- Spacer between the two side plates of a track frame. It also holds a cover outside them.
- Datum: the middle between the plates, on the post's axis.
- Plates 7.94 thick stand with their inner faces at ±63, each with a hole of 20.3. The part is welded into one; the other slides on last and comes off for service.
- The cover's inner face lies at +94 and takes an M8 screw from outside.
- A coil spring 80 across crosses above at right angles, its axis 53.5 over the post's, midway between the plates. In use that axis sinks by 3 and tilts by 2°.
- Side load on the frame when the robot turns: up to 3 kN along the post.
- Mud, water and grit. 80 a year.

The spring's underside is only 13.5 mm above the post's axis, and 10.5 when it sinks. A plain round post of 28 mm would touch it. A thinner one would lose the shoulders that space the plates. So the post stays 28 mm thick and gets a flat, 8 mm deep and 52 mm long, milled on top. The spring clears it by 7.5 mm at rest and about 4 when it sinks and tilts.

The rest is turned from S235 bar, which welds well. Both ends step down to 20 mm to enter the plates' holes, and the shoulders at ±63 set the gap. The outer end runs on to 94 mm, where it meets the cover, and has a blind M8 thread 18 mm deep.

At the flat 470 mm² remain, and the load runs 3 mm off their centre, so 3 kN gives about 12 MPa.

The part in build123d (millimetres):

```python
"""Strut post. z runs along it toward the cover, and x points up to the spring."""

import math
from collections import namedtuple
from build123d import *

T_FRAME = 7.94
PITCH = {3: 0.5, 4: 0.7, 5: 0.8, 6: 1, 8: 1.25, 10: 1.5, 12: 1.75, 16: 2}
TRACK_Y = 565
FRAME_GAP = 63  # from the track's middle to each frame plate
FRAME_OUT = FRAME_GAP + T_FRAME
SKIRT_Y = 659


def spot(origin, z=(0, 0, 1), x=None):
    return Location(Plane(origin, x_dir=x, z_dir=z))


def across(x):
    """The plane at x in which y and z are drawn; it faces +x."""
    return Plane.YZ.offset(x)


def rectangle(x0, y0, x1, y1, r=0):
    return [(x0, y0, r), (x1, y0, r), (x1, y1, r), (x0, y1, r)]


def centred(length, width, r=0, x=0, y=0):
    return rectangle(x - length / 2, y - width / 2, x + length / 2, y + width / 2, r)


def wire(points):
    """A closed outline through (x, y); a third number rounds that corner or, if negative, chamfers it."""
    corners, edges = [], []
    for k, p in enumerate(points):
        at, size = Vector(*p[:2]), p[2] if len(p) > 2 else 0
        a, b = ((Vector(*q[:2]) - at).normalized() for q in (points[k - 1], points[(k + 1) % len(points)]))
        half = math.radians(a.get_angle(b)) / 2
        back = size / math.tan(half) if size > 0 else -size
        corners.append((at + a * back, at + (a + b).normalized() * (size / math.sin(half) - size) if size > 0 else None, at + b * back))
    for k, (start, middle, end) in enumerate(corners):
        for p, q in ((corners[k - 1][2], start), (start, end)):
            if (q - p).length > 1e-6:
                edges.append(Edge.make_three_point_arc(p, middle, q) if p is start and middle is not None else Edge.make_line(p, q))
    return Wire(edges)


def sketch(plane, outline, cutouts=(), holes=()):
    """An outline (or a diameter) less cutouts and round holes (x, y, d)."""
    circle = lambda x, y, d: Wire.make_circle(d / 2, Plane((x, y, 0)))
    with BuildSketch() as drawn:
        add(Face(wire(outline) if isinstance(outline, list) else circle(0, 0, outline), [*map(wire, cutouts), *(circle(*h) for h in holes)]))
    return plane * drawn.sketch


def plate(plane, thickness, outline, cutouts=(), holes=(), mode=Mode.ADD):
    extrude(sketch(plane, outline, cutouts, holes), thickness, dir=plane.z_dir, mode=mode)


def turned(profile, plane=Plane.XY, mode=Mode.ADD):
    """Revolves a profile (radius, height) about the plane's normal."""
    revolve(sketch(Plane(plane.origin, x_dir=plane.x_dir, z_dir=-plane.y_dir), profile), Axis(plane.origin, plane.z_dir), mode=mode)


Drilling = namedtuple("Drilling", "at along d depth pitch blind ream")


def drillings(plane, points, d, depth, tap=False, blind=False, ream=False):
    """Holes into the face that lies in the plane; tap is True for a coarse thread, or the pitch."""
    return [Drilling(plane.from_local_coords(p), -plane.z_dir, d, depth, PITCH[d] if tap is True else tap, blind, ream) for p in points]


def drill(holes):
    """A blind hole ends in the drill's point, three pitches under its thread."""
    tools = []
    for h in holes:
        core, end = (h.d - h.pitch) / 2, h.depth + 3 * h.pitch
        foot = [(core, h.depth)] * bool(h.pitch) + [(core, end), (0, end + 0.6 * core)] if h.blind else [(0, h.depth)]
        profile = Face(wire([(0, -0.5), (h.d / 2, -0.5), *[(h.d / 2, h.depth)] * (bool(h.pitch) or not h.blind), *foot]))
        tools.append(spot(h.at, h.along) * Solid.revolve(Plane.XZ * profile, 360, Axis.Z))
    add(tools, mode=Mode.SUBTRACT)


def level(z):
    return Plane.XY.offset(z)


POST_D, POST_END = 28, SKIRT_Y - TRACK_Y
POST = [(0, -FRAME_OUT), (10, -FRAME_OUT, -1), (10, -FRAME_GAP), (POST_D / 2, -FRAME_GAP, -0.5), (POST_D / 2, FRAME_GAP, -0.5), (10, FRAME_GAP), (10, POST_END, -1), (0, POST_END)]
POST_TAP = drillings(level(POST_END), [(0, 0)], 8, 18, tap=True, blind=True)
POST_FLAT, POST_FLAT_L = 6, 52  # the flat's height over the axis, and its length; the coil spring above sinks toward it in use

with BuildPart() as post:
    turned(POST)
    plate(across(POST_FLAT), POST_D, centred(2 * POST_D, POST_FLAT_L), mode=Mode.SUBTRACT)
    drill(POST_TAP)

result = post.part
```
